Between a fixed axle and the plastic cover of a pool cleaner, one small piece has to hold the axle's end and keep the brush roller from wandering outward. Take the face of the cover's boss as zero, outward positive. The boss is 20 mm across, with a socket 8.6 mm deep that tapers from 15.2 mm at its mouth to 15 mm at its floor. The 10 mm stainless axle ends at +6.1 mm. The roller's end ring, 40 to 44 mm across, turns at 39 rpm with its face at -3.9 mm. Neighbouring gears leave 44 mm of radius free. A held roller loads the axle's end with about 330 N sideways. All of this runs wet, with grit about; 80,000 are needed yearly.

The roller rubs on this piece, so it is moulded in acetal, which slides wet without grease. Its form is a disc on a spigot, simple to mould with the parting at the disc's rim.

The spigot is a light push fit in the tapered socket and stops just short of its floor, so the disc always seats on the boss. The disc is 3.4 mm thick, which leaves the roller's ring 0.5 mm of running gap; it is 60 mm across, so the whole ring can bear on it.

A blind bore takes the axle with 0.1 mm of play at its floor, which the draft widens to 0.24 mm at the bevel, and ends 0.5 mm beyond the axle's tip, so a long axle can't wedge the cover off. A wide bevel at its mouth leads the axle in, because the cover is pushed on over several shafts at once. Allowing 1 mm for a chamfer on the axle's tip, 5.7 mm of it bears in the bore: 330 N over 57 mm² is 6 MPa, modest for acetal.

CAD program (CadQuery, mm):

```python
"""End cap. z points outward from the cleaner's middle plane; the face of the cover's boss lies at z = 206.4."""

import cadquery as cq

WALL = 3
AXLE_D = 10
AXLE_HALF = 212.5
AXLE_PLAY = 0.5
CAP_R = 30
COVER_Y = 218
POST_END = 203

z0, bore = POST_END, AXLE_D / 2 + 0.05
cap = (
    cq.Workplane("XZ")
    .polyline([
        (bore + 2.2, z0),
        (CAP_R - 0.6, z0),
        (CAP_R, z0 + 0.6),
        (CAP_R, z0 + 2.8),
        (CAP_R - 0.6, z0 + 3.4),
        (7.6, z0 + 3.4),
        (7.5, COVER_Y - WALL - 1),
        (7, COVER_Y - WALL - 0.5),
        (0, COVER_Y - WALL - 0.5),
        (0, AXLE_HALF + AXLE_PLAY),
        (bore, AXLE_HALF + AXLE_PLAY),
        (bore + 0.07, z0 + 2.8),
    ])
    .close()
    .revolve(360, (0, 0, 0), (0, 1, 0))
)

result = cap
```
